The release of a plug-in power module ends in a bare steel prong, and a thumb needs something better to press. Design what goes on it.

Take y as the distance in front of the module's face and z from the prong's mid-height. The prong is 0.6 thick and lies in the plane x 30.6, measured right from the module's middle. It comes out of a bend that ends at y 8.4, is 15.5 high up to y 10.8 and 13.5 high from there to its tip at y 26.8. Two 3 mm holes go through it at y 15.8 and 22.8.

The thumb presses to the left with up to 25 N. A mains plug may reach x 25.6, and the piece must stand clear of it at rest. The rack door is at y 35, and the module's side at x 36.75. Handled plastics must be UL 94 V-0. It must never come off. 50,000 a year.

Moulding the tab straight over the prong needs no clip or glue, and the plastic that fills the two holes locks it on. PC-ABS V-0 meets the flame class and is tough enough for a part that gets knocked.

The tab is 20 long, 17.4 high and 3.4 thick, which leaves 1.4 of plastic on each face of the steel. It starts at y 8.8, just clear of the bend, and ends at 28.8, covering the prong's tip by 2.

Its inner face lies at x 28.9, 3.3 from the plug. On the outer side about 4 mm remains to the module's edge for the thumb. Three curved ribs, 0.4 high, on that face keep the thumb from slipping.

The rim drafts 1° each way from the prong's plane, where the mould parts. The corners and edges are rounded for the hand.

The part in OpenSCAD (millimetres):

```openscad
// Thumb tab. x runs right from the module's middle and z up from the prong's
// mid-height; y is 0 at the module's face and negative in front of it.

$fn = 96;
eps = 0.01;

DRAFT = 1;
LEAF_T = 0.6;
LEAF_W = 15.5;
PRONG_X = 30.6;
THUMB = [20, 17.4, 3.4];
THUMB_Y = -8.8;

length = THUMB[0];
height = THUMB[1];
thick = THUMB[2];
edge_r = 0.8;

ridge_w = 1.2;
ridge_h = 0.4;
ridge_taper = 25;
ridge_rise = 2.2;
ridge_half = 5.6;
ridge_r = (ridge_half^2 + ridge_rise^2) / (2 * ridge_rise);

// Draws in y and z, and extrudes to the right from x.
module side(x) {
    translate([x, 0, 0]) rotate([90, 0, 90]) children();
}

// The prong of the leaf, which the tab sits on.
module latch_leaf() {
    tip = THUMB_Y - THUMB[0] + 2;
    narrow = LEAF_W / 2 - 1;
    wide = LEAF_W / 2;
    shoulder = THUMB_Y - 2;
    end = THUMB_Y + 1;
    side(PRONG_X - LEAF_T / 2)
        linear_extrude(LEAF_T)
            difference() {
                polygon([
                    [tip, -narrow], [shoulder, -narrow], [shoulder, -wide], [end, -wide],
                    [end, wide], [shoulder, wide], [shoulder, narrow], [tip, narrow]
                ]);
                // they key the thumb tab
                for (y = [tip + 4, tip + 11])
                    translate([y, 0]) circle(1.5);
            }
}

// Upper half of a corner of radius r, with its draft and rounded rim.
module corner(r) {
    steps = 24;
    rim_z = thick / 2 - edge_r;
    rim_r = r - rim_z * tan(DRAFT) - edge_r / cos(DRAFT);
    rotate_extrude()
        polygon(concat(
            [[0, 0], [r, 0]],
            [for (i = [0 : steps])
                let (a = DRAFT + (90 - DRAFT) * i / steps)
                [rim_r + edge_r * cos(a), rim_z + edge_r * sin(a)]],
            [[0, thick / 2]]
        ));
}

module tab() {
    side(PRONG_X)
        hull()
            for (m = [0, 1], s = [-1, 1])
                mirror([0, 0, m]) {
                    translate([THUMB_Y - length + 2.2, s * (height / 2 - 2.2), 0])
                        corner(2.2);
                    translate([THUMB_Y - 1.2, s * (height / 2 - 1.2), 0])
                        corner(1.2);
                }
}

function polar(r, a) = [r * cos(a), r * sin(a)];

// Outline of a bowed slot with end radius r at height z; its bow peaks at the origin.
function ridge_outline(r, z) =
    let (
        steps = 24,
        half = asin(ridge_half / ridge_r),
        a0 = 180 - half,
        a1 = 180 + half,
        flat = concat(
            [for (i = [1 : steps - 1]) polar(ridge_r + r, a0 + 2 * half * i / steps)],
            [for (i = [0 : steps]) polar(ridge_r, a1) + polar(r, a1 + 180 * i / steps)],
            [for (i = [1 : steps - 1]) polar(ridge_r - r, a1 - 2 * half * i / steps)],
            [for (i = [0 : steps]) polar(ridge_r, a0) + polar(r, a0 + 180 + 180 * i / steps)]
        )
    )
    [for (p = flat) [p[0] + ridge_r, p[1], z]];

// A grip ridge with sloped flanks, sunk into the tab by eps.
module ridge() {
    bottom = ridge_outline(ridge_w / 2 + eps * tan(ridge_taper), -eps);
    top = ridge_outline(ridge_w / 2 - ridge_h * tan(ridge_taper), ridge_h);
    n = len(bottom);
    polyhedron(
        points = concat(bottom, top),
        faces = concat(
            [[for (i = [0 : n - 1]) i]],
            [[for (i = [0 : n - 1]) 2 * n - 1 - i]],
            [for (i = [0 : n - 1])
                let (j = (i + 1) % n)
                [i, n + i, n + j, j]]
        )
    );
}

difference() {
    union() {
        tab();
        for (y = [THUMB_Y - 6.5, THUMB_Y - 11.7, THUMB_Y - 16.9])
            side(PRONG_X + thick / 2)
                translate([y, 0, 0]) ridge();
    }
    latch_leaf();
}
```
